We need one leg for the rover's left middle wheel. From the wheel's centre, x points outward, y to the rear and z up.

- The axle's two flanged bearings, 8 × 16 × 5, have their outer faces at x 60 and 121. A 44-tooth, module 1 gear, 8 wide, turns at x 72.6.
- The pinion's small bearing (9.5 mm outside) sits at z 26, its flanged face at x 64.6 towards the wheel.
- The servo's hub centre is at x 96, z 26. Its body, 40 mm wide at the motor, points rearward and up at 36.9°. Its 4.8 mm mounting holes lie 32 along and 16 above the hub, and 72 along and 8 below.
- A 22 mm square tube arrives at x 88, on a line rising at 36.9° from y 0, z 40. It ends 104 mm up that line, with M4 bolts at 120 and 160.
- A 4 mm cover closes the front at y −24. Five 4.8 mm pins, 8 mm deep in the leg, hold it at x 72 and 128, z 48; x 128, z 16; and x 64 and 112, z −32.

The wheel may carry 44 N; the drive stalls at 2.07 N m. Servo and gears are fitted by hand after the bearings.

Bearings, gear, servo and tube must all hold their places relative to each other, so I put them in one piece. With only one needed, sintered PA12 suits its closed box and crossing directions.

The shell is mostly 2.4 mm thick. It thickens to 8 mm behind the wheel, where the inner axle bearing and the pinion's bearing sit. The outer bearing has a 23 mm square boss. Bearing and pin seats are reamed after printing. The bearings' seats are up to 0.1 mm wider than the bearings, which are bonded in.

The front is open under the cover, so the gears can be reached. A 42 mm wide opening along the slant's upper side lets the 40 mm servo drop in. Bosses meet its holes from the outside, and one more from the wheel side.

The tube enters a socket 72 mm deep, with walls of 3 mm or more and 0.2 mm of play a side. The wheel's 44 N acts 112 mm ahead of the bolts' middle: 4.9 N m, or about 123 N on each of two bolts 40 mm apart. Their share of the 44 N itself brings the lower bolt to about 141 N. At stall the 130 mm wheel, if it grips, also pushes forward with 32 N at the ground, 189 mm below the bolts' middle: 6.0 N m more, which brings the lower bolt to about 300 N. On two 3 mm walls that is 12.5 N/mm², where PA12 yields at about 45. The wheel also stands 88 mm to the tube's side; there both forces together make 4.8 N m, which press on the socket's walls. Windows in the sides let powder out.

The part in CadQuery (millimetres):

```python
"""Left middle leg."""

import math
import cadquery as cq

U = 8  # hole pitch, and a beam's section
HOLE = 4.8  # pin hole; also across a cross axle
RIM, RIM_DEPTH = 6.2, 0.8  # counterbore of a pin hole
WINDOW_L, WINDOW_W, WINDOW_R = 5 * U, 3 * U, 1.6  # a window's length, width and corner radius
SKIN, THIN = 4, 2.4  # thickness of the cover, and of the leg's shell
GAP = 0.2  # play a side between printed faces
BOSS = 9  # round a pin
M4_HOLE = 4.5
INCH = 25.4
F688 = dict(width=5, flange=18, flange_t=1.1, seat=16.1)
FR166 = dict(width=INCH / 8, flange=10.7, flange_t=0.8, seat=9.6)  # it takes the pinion's steel cross axle
HUB_W = 24
SERVO_LUG = (32, 16)
SERVO_FOOT = (72, -8)
SERVO_ROOM = 0.4  # where a servo goes in between two bosses
AXLE_HEAD = 121
WHEEL_GEAR_TEETH = 44
WHEEL_GEAR_X = 72.6
DRIVE_REACH = (8 + WHEEL_GEAR_TEETH) / 2
NEST_GAP = 0.5
LEG_IN, LEG_OUT, LEG_FOOT, LEG_DEPTH = 60, 132, -36, 56
CORE_Y = LEG_DEPTH / 2 - SKIN
DRIVE_X = 96  # middle of the drive servo
MIDDLE_HUB = (0, DRIVE_REACH)
KNEE, SLANT, SLANT_L = 40, math.degrees(math.atan2(3, 4)), 176
SLANT_TUBE_X, SLANT_SEAT, SLANT_STEP, SLANT_BOLTS = 88, 104, 116, (120, 160)
MIDDLE_PINS = [(128, 48), (72, 48), (128, 16), (112, -32), (64, -32)]
TUBE = 22


def across(axis, at):
    name, origin = {"x": ("YZ", (at, 0, 0)), "y": ("XZ", (0, at, 0)), "z": ("XY", (0, 0, at))}[axis]
    return cq.Workplane(name, origin=origin)


def reach(axis, start, end):
    """The extrusion from start to end; the XZ plane looks along -y."""
    return start - end if axis == "y" else end - start


def steps(first, last, pitch=U):
    return list(range(first, last + 1, pitch))


def grid(us, vs):
    return [(u, v) for u in us for v in vs]


def block(x0, x1, y0, y1, z0, z1):
    return cq.Workplane("XY", origin=(x0, y0, z0)).box(x1 - x0, y1 - y0, z1 - z0, centered=False)


def prism(axis, start, end, *corners):
    return across(axis, start).polyline(corners).close().extrude(reach(axis, start, end))


def rods(axis, start, end, points, d):
    return across(axis, start).pushPoints(points).circle(d / 2).extrude(reach(axis, start, end))


def windows(axis, start, end, middles, w, h, r=WINDOW_R):
    body = across(axis, start).pushPoints(middles).rect(w, h).extrude(reach(axis, start, end))
    return body.edges("|" + axis.upper()).fillet(r) if r else body


def holes(axis, start, end, points):
    """Pin holes, counterbored at start."""
    rim_end = start + math.copysign(RIM_DEPTH, end - start)
    return rods(axis, start, end, points, HOLE).union(rods(axis, start, rim_end, points, RIM))


def bearing_seat(size, point, out, depth, before):
    """The point is that of the bearing's flanged face, which looks along x (out=1) or -x (-1); before is the room in front of it."""
    r, flange, floor = size["seat"] / 2, size["flange"] / 2 + 0.3, -size["flange_t"]
    profile = [(0, before), (flange, before), (flange, floor), (r + 0.3, floor), (r, floor - 0.3), (r, -depth), (0, -depth)]
    return (
        cq.Workplane("XY", origin=point)
        .polyline([(out * z, radius) for radius, z in profile])
        .close()
        .revolve(360, (0, 0), (1, 0))
    )


def servo_points(hub, along, up, points=(SERVO_LUG, SERVO_FOOT)):
    """Where a servo's mounting holes lie, in the plane in which its hub and its two directions are given."""
    return [(hub[0] + a * along[0] + b * up[0], hub[1] + a * along[1] + b * up[1]) for a, b in points]


def slanted(body):
    """Lays a body along the leg's slant."""
    return body.rotate((0, 0, 0), (1, 0, 0), SLANT).translate((0, 0, KNEE))


def wheel_drive_seats(leg, hub, along, up):
    """In a leg: the seats of the wheel's two bearings and of the pinion's, the gear's nest, and the servo's three bosses."""
    mounts = servo_points(hub, along, up)
    outer, nest = AXLE_HEAD - F688["width"] - 3, WHEEL_GEAR_TEETH / 2 + 1 + NEST_GAP
    corner = nest * math.tan(math.radians(22.5))
    pinion_x = LEG_IN + U - GAP - FR166["width"]
    return (
        leg.union(block(LEG_IN, LEG_IN + U, -CORE_Y, CORE_Y, -14, 36))
        .union(block(outer, LEG_OUT, -11.5, 11.5, -11.5, 11.5))
        .union(block(outer, outer + 11, -CORE_Y, CORE_Y, -2, 2))
        .union(prism(
            "x", WHEEL_GEAR_X - 1.5, WHEEL_GEAR_X + 1.5,
            (-CORE_Y, LEG_FOOT + 1), (CORE_Y, LEG_FOOT + 1), (CORE_Y, CORE_Y - corner - nest), (corner, -nest), (-CORE_Y, -nest),
        ))
        .union(rods("x", DRIVE_X + HUB_W / 2, LEG_OUT, mounts, BOSS))
        .union(rods("x", LEG_IN, DRIVE_X - HUB_W / 2 - SERVO_ROOM, mounts[:1], BOSS))
        .cut(bearing_seat(F688, (LEG_IN, 0, 0), -1, 12, LEG_OUT - AXLE_HEAD))
        .cut(bearing_seat(F688, (AXLE_HEAD, 0, 0), 1, 12, LEG_OUT - AXLE_HEAD))
        .cut(bearing_seat(FR166, (pinion_x, *hub), -1, 4, U))
        .cut(holes("x", LEG_OUT, DRIVE_X, mounts))
        .cut(holes("x", LEG_IN, DRIVE_X, mounts[:1]))
    )


MIDDLE_TOP = 52  # of the middle leg's plate


def make_left_middle_leg():
    """Drawn from the wheel's centre, then turned as it lies in the printer: y runs up the slant, from an origin 40 above that centre."""
    half = LEG_DEPTH / 2
    along = (math.cos(math.radians(SLANT)), math.sin(math.radians(SLANT)))
    inner, tube = LEG_IN + U, TUBE / 2 + GAP
    bolts = grid(SLANT_BOLTS, [0])

    # plate and slant, hollowed
    leg = (
        prism(
            "y", -CORE_Y, half,
            (LEG_IN, LEG_FOOT), (116, LEG_FOOT), (116, -28), (LEG_OUT, -12), (LEG_OUT, MIDDLE_TOP), (LEG_IN, MIDDLE_TOP),
        )
        .union(slanted(block(inner, LEG_OUT, -8, SLANT_SEAT, -half, half)))
        .union(slanted(block(inner, SLANT_STEP, SLANT_SEAT, SLANT_L, -half, half)))
        .cut(block(LEG_IN, LEG_OUT, -2 * half, -CORE_Y, LEG_FOOT, 2 * KNEE))
        .cut(prism(
            "y", -CORE_Y, half - THIN,
            (LEG_IN + THIN, LEG_FOOT + THIN), (113.6, LEG_FOOT + THIN), (113.6, -27),
            (LEG_OUT - THIN, -11), (LEG_OUT - THIN, MIDDLE_TOP - THIN), (LEG_IN + THIN, MIDDLE_TOP - THIN),
        ))
        .cut(slanted(block(inner + THIN, LEG_OUT - THIN, -8, SLANT_SEAT - 3, THIN - half, half - THIN)))
        .cut(slanted(block(inner + THIN, SLANT_STEP - THIN, SLANT_SEAT, SLANT_L - THIN, THIN - half, half - THIN)))
    )

    # pin bosses, tube socket and rails
    leg = (
        leg.union(windows("y", -CORE_Y, -CORE_Y + 10, MIDDLE_PINS[2:], U, U, 0))
        .union(block(LEG_IN, 76, -CORE_Y, -CORE_Y + 10, 42, MIDDLE_TOP))
        .union(block(124, LEG_OUT, -CORE_Y, -CORE_Y + 10, 42, MIDDLE_TOP))
        .union(slanted(block(inner, SLANT_TUBE_X + tube + 3, SLANT_SEAT - 3, SLANT_L, -tube - 3, tube + 3)))
        .union(slanted(block(inner + 1, 75, 8, SLANT_L - 16, half, half + 5)))
        .union(slanted(block(117, 125, 8, SLANT_SEAT, half, half + 5)))
        .union(slanted(block(108, SLANT_STEP, SLANT_SEAT, SLANT_L - 16, half, half + 5)))
    )
    leg = wheel_drive_seats(leg, MIDDLE_HUB, along, (-along[1], along[0]))

    ways = (
        block(75, 117, -30, SLANT_SEAT - 3, half - 12, half + 6)  # the servo goes in here
        .add(block(86, 104, SLANT_SEAT + 4, SLANT_L - 20, half - THIN, half))
        .add(block(SLANT_TUBE_X - tube, SLANT_TUBE_X + tube, SLANT_SEAT, SLANT_L, -tube, tube))
        .add(rods("x", inner, LEG_OUT, bolts, M4_HOLE))
        .add(rods("x", inner, SLANT_TUBE_X - tube - 3, bolts, 15))
        .add(rods("x", SLANT_STEP - THIN, SLANT_STEP, bolts, 12))
        # lead-ins
        .add(prism(
            "x", SLANT_TUBE_X - tube, SLANT_TUBE_X + tube,
            (SLANT_L - 1, -tube), (SLANT_L, -tube - 1), (SLANT_L, tube + 1), (SLANT_L - 1, tube),
        ))
        .add(prism(
            "z", -tube, tube,
            (SLANT_TUBE_X - tube, SLANT_L - 1), (SLANT_TUBE_X + tube, SLANT_L - 1),
            (SLANT_TUBE_X + tube + 1, SLANT_L), (SLANT_TUBE_X - tube - 1, SLANT_L),
        ))
    )
    leg = leg.cut(slanted(ways))

    # pin holes and windows
    face = (
        holes("z", half + 5, half - THIN, grid([121], steps(16, SLANT_SEAT - U)) + grid([112], steps(112, 152)))
        .add(rods("z", half, half - THIN, grid([80], steps(112, 168)), HOLE))
        .add(windows("x", inner, inner + THIN, grid((44, 78), [0]), WINDOW_W, WINDOW_L))
        .add(rods("x", inner, inner + THIN, grid(steps(104, 168, 16), (-20, 20)), HOLE))
        .add(rods("x", LEG_OUT, LEG_OUT - THIN, grid((8, 40), [-12]) + grid(steps(8, 88, 16), [20]), HOLE))
        .add(windows("z", -half, THIN - half, [(96, 36), (92, 140)], 32, WINDOW_W))
    )
    leg = (
        leg.cut(slanted(face))
        .cut(rods("y", -CORE_Y, -CORE_Y + 9, MIDDLE_PINS, HOLE))
        .cut(rods("y", half, half - THIN, grid(steps(72, 104), steps(-24, 8)), HOLE))
    )
    return leg.translate((0, 0, -KNEE)).rotate((0, 0, 0), (1, 0, 0), -SLANT)


result = make_left_middle_leg()
```
